Design the top board of a painted display cabinet that is screwed to the wall through two steel brackets. Datum: middle of the rear edge.

- It fits between two side walls 764 mm apart and 344 mm deep. Each wall has four holes for 8 x 35 mm dowels, 12 mm deep, 50, 135, 220 and 305 mm from the rear, level with the board's mid-thickness.
- A 9 mm back panel enters from below by 7.5 mm, its front face 19 mm from the rear edge.
- Two push latches act forwards on the doors from the front edge, 150 mm either side of the middle. Each has a barrel 10 mm across and 76 mm long, held by small ribs.
- Each bracket is held by two 4 x 17 mm screws from above, through 3 mm of steel, 250 and 270 mm either side of the middle and 45 mm from the rear.
- A forward pull of 200 N on the cabinet is shared by the brackets.
- Yearly need: 200.

The latches settle the thickness. A 10 mm barrel in the middle of an 18 mm board leaves 4 mm above and below it, so I use 18 mm MDF, 764 x 344 mm, painted. The latch holes are 77 mm deep, 1 mm more than the barrel.

The dowels go 11.5 mm into the sides, which leaves 23.5 mm for this board, and its end holes are 25 mm deep. They and the latch holes are drilled in a boring jig, after the router has cut the outline, groove and bracket holes.

The groove for the back is 9.5 mm wide and 8 mm deep. It runs out at both ends, which the side walls cover, so a straight pass is enough.

The bracket screws reach 14 mm into the board. Their 2.8 mm pilots are 14.5 mm deep, which leaves 3.5 mm, so nothing breaks through the underside that is seen from within. Each bracket brings only 100 N, over two screws.

The model, in CadQuery:

```python
"""Top."""

import cadquery as cq

WIDTH = 800
DEPTH = 370
BOARD = 18
DOOR_T = 22
DOOR_GAP = 4  # room behind a shut door, to press it in
BOX_D = DEPTH - DOOR_T - DOOR_GAP
INNER_W = WIDTH - 2 * BOARD
BACK_T = 9
BACK_FACE = 19
GROOVE_W = BACK_T + 0.5
GROOVE_D = 8
GROOVE_Y = GROOVE_W / 2 - BACK_FACE
DOWEL_D, DOWEL_L, DOWEL_IN_FACE = 8, 35, 11.5  # glued dowels
EDGE_BORE = DOWEL_L - DOWEL_IN_FACE + 1.5
BOX_DOWEL_Y = [-50 - 85 * i for i in range(4)]
PILOT, PILOT_DEEP = {3.5: 2.5, 4: 2.8}, 14.5  # pilot drill for each wood screw
LATCH_X = 150
LATCH_D = 10
LATCH_L = 76
BRACKET_X = 260
SLOT_X = 10
SLOT_Y = -45
BOTH = (-1, 1)
BRACKET_SCREWS = [(i * BRACKET_X + s * SLOT_X, SLOT_Y) for i in BOTH for s in BOTH]

inward = -1

deck = (
    cq.Workplane("XY", origin=(0, -BOX_D / 2, 0))
    .box(INNER_W, BOX_D, BOARD)
    .faces(">Z")
    .workplane(origin=(0, 0, 0))
    .pushPoints(BRACKET_SCREWS)
    .hole(PILOT[4], PILOT_DEEP)
)

groove = cq.Workplane("XY", origin=(0, GROOVE_Y, inward * (BOARD - GROOVE_D) / 2)).box(INNER_W, GROOVE_W, GROOVE_D)
deck = deck.cut(groove)

latch_holes = (
    cq.Workplane("XZ", origin=(0, -BOX_D, 0))
    .pushPoints([(i * LATCH_X, 0) for i in BOTH])
    .circle(LATCH_D / 2)
    .extrude(-(LATCH_L + 1))
)
deck = deck.cut(latch_holes)

for i in BOTH:
    dowel_holes = (
        cq.Workplane("YZ", origin=(i * INNER_W / 2, 0, 0))
        .pushPoints([(y, 0) for y in BOX_DOWEL_Y])
        .circle(DOWEL_D / 2)
        .extrude(-i * EDGE_BORE)
    )
    deck = deck.cut(dowel_holes)

result = deck
```
